Job: stiffen the front end of a welded side frame that is racked each time a puffing cannon fires.

Datum: the inner corner where the front post's rear face meets the top of the bottom rail. The post rises from it, and the bottom rail runs level to the rear. A sloping rail closes the top; its underside is 244 mm above the datum at the post and rises 10° to the rear. All three are 50 mm square tubes with 5 mm corner radii, flush with one another. The next upright is 335 mm behind the post. A foot's M16 nut, 24 mm across flats, stands on the bottom rail's middle line, 162 mm behind the datum.

Recoil pushes the upper rail against the lower one with up to 3.5 kN. Assume that this end takes it all, shared by its two corners. The frame is painted after welding. Two a machine, so 200 a year.

Two corners, 244 mm apart, need bracing. Two separate triangles would nearly meet on the post, so I join them in one plate: one piece to cut, place and weld.

It is 6 mm S235, laser-cut. It runs the full height of the post and 155 mm along each rail, and is cut back to a 28 mm waist halfway up, where the corners need little. The upper edge follows the rail's 10°. The plate is welded 5 mm in from the tubes' outer faces, where their flats begin. In the middle of the tubes it would hit the foot's nut; here its tip stays √(7² + 14²) = 15.7 mm from the nut's centre, and the nut's corners reach 13.9 mm. A 4 mm weld bead on the plate's inner side would come within √(7² + 10²) = 12.2 mm and foul the nut, so at this tip the end face and the last 10 mm of the inner side stay unwelded.

Each corner sees 3.5 kN x 244 / 2 = 427 Nm. The plate is at least 101 mm deep across a corner, so even without help from the tubes the stress is 427,000 / (6 x 101² / 6) = 42 MPa, far below the yield of 235.

The tips end in 4 mm flats, since a feather edge would burn away under the weld. The plate has no holes or bends.

The part in FreeCAD (millimetres):

```python
"""End gusset."""

from math import cos, radians, tan

import FreeCAD as App
import Part
from FreeCAD import Vector

TUBE = 50
FRAME_L = 1440
SLOPE = 10
RAIL_Z = 295
MID_Z = 700
MAIN_X = 735
SLOPE_X = MAIN_X + TUBE / 2
DECK_Z = RAIL_Z + TUBE / 2
GUSSET = 155
GUSSET_T = 6
GUSSET_WAIST = 28


def slope_z(x, face):
    """The sloping rail's top (1), middle (0) or underside (-1)."""
    return MID_Z - (x - SLOPE_X) * tan(radians(SLOPE)) + face * TUBE / 2 / cos(radians(SLOPE))


low, high = (slope_z(FRAME_L - TUBE - x, -1) - DECK_Z for x in (0, GUSSET))

points = [(0, 0), (0, low), (-GUSSET, high), (-GUSSET, high - 4), (-GUSSET_WAIST, low / 2), (-GUSSET, 4), (-GUSSET, 0)]
outline = Part.makePolygon([Vector(x, y, -GUSSET_T / 2) for x, y in points + points[:1]])

result = Part.Face(outline).extrude(Vector(0, 0, GUSSET_T))
Part.show(result)
```
